Where a charging contact leaves a mower's sealed chassis, something must close the gap round it. Datum: the centre of the window on the wall's outer face.

The window is 22 mm wide and 6 mm high, in a plastic wall 3.5 mm thick. The contact is a flat metal strip, 16 × 1 mm, that passes straight through the middle. At assembly the seal is pushed in from outside, and then the strip is pushed through it, also from outside. Nothing else holds the seal.

Outside there is rain, dirt and summer heat. Inside is the main circuit board. Nothing moves in use, apart from slight flexing of the strip when the mower docks. There are two in every mower, so 100,000 a year.

A soft plug with a slot can seal against both the window and the strip. EPDM stands up to weather and heat, and compression moulding makes it in one piece.

The plug is 23.1 × 7 mm for a window of 22 × 6 mm. Its slot is 15.8 × 0.8 mm for a strip of 16 × 1 mm. Above and below the strip, 3.1 mm of rubber is squeezed into 2.5 mm, or 19%. At the sides 3.65 mm goes into 3 mm, or 18%. The pressure is therefore even all round and also holds the seal in place.

The plug is 4.5 mm long, so it passes through the wall and stands out 1 mm inside. It tapers by 1°, which is too little to start it: the taper alone would leave its end at 22.9 × 6.8 mm, 0.9 and 0.8 mm over the window. The last 1 mm therefore narrows to 21.5 × 5.4 mm, 0.5 and 0.6 mm under the window. The window also pinches the slot shut before the strip comes, with 6.2 mm of rubber in 6 mm. The slot therefore opens to 17 × 2 mm at the flange's outer face, narrowing to its own size over 1 mm, to lead the strip in. A flange of 26 × 10 mm, 2 mm thick, stays outside. It stops the push and covers the edge of the window.

The model, in CadQuery:

```python
"""Contact seal. Origin on the outer face of the chassis wall; Z points in."""

import math

import cadquery as cq

PLATE_W = 16
PLATE_T = 1
CONTACT_WINDOW = (PLATE_W + 6, 6)

w, h = CONTACT_WINDOW
draft = math.tan(math.radians(1))
shoulder = 4.5 - 1  # height at which the plug's lead-in begins
inset = 2 * shoulder * draft

flange = cq.Workplane("XY", origin=(0, 0, -2)).rect(w + 4, h + 4).extrude(2).edges("|Z").fillet(1.5)
plug = cq.Workplane("XY").rect(w + 1.1, h + 1).extrude(shoulder, taper=1)

# starts the plug in the window
nose = (
    cq.Workplane("XY", origin=(0, 0, shoulder))
    .rect(w + 1.1 - inset, h + 1 - inset)
    .extrude(1, taper=math.degrees(math.atan(0.7 + draft)))
)

slot = cq.Workplane("XY").box(PLATE_W - 0.2, PLATE_T - 0.2, 20)

# leads the strip into the slot
mouth = (
    cq.Workplane("XY", origin=(0, 0, -2))
    .rect(PLATE_W - 0.2 + 2 * 0.6, PLATE_T - 0.2 + 2 * 0.6)
    .extrude(1, taper=math.degrees(math.atan(0.6)))
)

result = flange.union(plug).union(nose).cut(slot).cut(mouth)
```
